Halfway up a 9 kg indoor robot, this part carries the electronics and passes the head's load down. Weight up here makes the robot tip sooner. Datum: body centre, x aft, y across.
- Posts below, M4 screws: (−108,±45), (58,±98).
- Posts above, M4 screws: (−60,±75), (45,±72). A centred 200 N lean puts 43 to 57 N on each; off centre, one may take 270 N.
- Six shell brackets rest on top, with uprights at radius 169.5. Each needs a captive M4 thread at radius 114, at ±45, ±80 and ±140° from the front.
- Board supports, 4.2 mm holes: 61 × 81 about (−60, 0), 47 × 35 about (−10, 80), 58 × 49 about (48, 0).
- The first board covers x −95 to −25; the last starts at x 15.5. Leads rise ahead of the first and between the two.
- Free radius: 165.
- Build rate: 40 a year.

High weight is costly here, so I take 5052 aluminium, 2 mm thick. It weighs 0.36 kg; the same plate in steel would weigh about 1.05 kg. Laser cutting makes the whole part, with no bends.

The upper posts do not stand over the lower ones, so the sheet bends. The longest offset is 57 mm. Between lower posts 174 mm apart, 270 N makes about 10.3 N m. A strip 100 mm wide then sees 155 MPa, close to yield, so this needs a test.

A radius of 150 mm supports the bracket feet to within 20 mm of their uprights. Threads in 2 mm of aluminium would be weak, so the bracket screws get 5.4 mm holes for clinch nuts.

Two windows pass the leads: 18 x 60 mm at x = −111 and 26 x 84 mm at x = −5. Both lie clear of the boards, and their 6 mm corners let edge trim lie flat.

The model, in CadQuery:

```python
"""Deck."""

import math
import cadquery as cq

M4_CLEAR = 4.5
LOWER_POSTS, UPPER_POSTS = ((-108, 45), (58, 98)), ((-60, 75), (45, 72))
DECK_T, DECK_R = 2, 150
WINDOW_R = 6
DECK_WINDOWS = ((-111, 18, 60), (-5, 26, 84))
ANGLE_AZ = (45, -45, 80, -80, 140, -140)
ANGLE_SCREW_R = 114
STANDOFF_D = 4.2
CLINCH_D = 5.4
BOARD_INSET = 4.5
HUB_AT, HUB_SIZE = (-60, 0), (70, 90)
AMPLIFIER_AT, AMPLIFIER_SIZE = (-10, 80), (56, 44)
COMPUTER_AT, COMPUTER_PITCH = (48, 0), (58, 49)
SIDES = (-1, 1)  # left, right


def heading(azimuth):
    return cq.Vector(-math.cos(math.radians(azimuth)), -math.sin(math.radians(azimuth)), 0)


def both_sides(points):
    return [(x, side * y) for x, y in points for side in SIDES]


def corners(length, width):
    return [(i * length / 2, j * width / 2) for i in SIDES for j in SIDES]


def board_holes(size):
    return corners(size[0] - 2 * BOARD_INSET, size[1] - 2 * BOARD_INSET)


DECK_STANDOFFS = [(at[0] + x, at[1] + y) for at, size in ((HUB_AT, HUB_SIZE), (AMPLIFIER_AT, AMPLIFIER_SIZE)) for x, y in board_holes(size)]
COMPUTER_STANDOFFS = [(COMPUTER_AT[0] + x, COMPUTER_AT[1] + y) for x, y in corners(*COMPUTER_PITCH)]
DECK_NUTS = [(heading(az) * ANGLE_SCREW_R).toTuple()[:2] for az in ANGLE_AZ]

deck = cq.Workplane("XY").circle(DECK_R).extrude(DECK_T)

for x, length, width in DECK_WINDOWS:
    window = cq.Workplane("XY").center(x, 0).rect(length, width).extrude(DECK_T).edges("|Z").fillet(WINDOW_R)
    deck = deck.cut(window)

for points, d in ((both_sides(LOWER_POSTS + UPPER_POSTS), M4_CLEAR), (DECK_STANDOFFS + COMPUTER_STANDOFFS, STANDOFF_D), (DECK_NUTS, CLINCH_D)):
    deck = deck.faces(">Z").workplane(origin=(0, 0, DECK_T)).pushPoints(points).hole(d)

result = deck
```
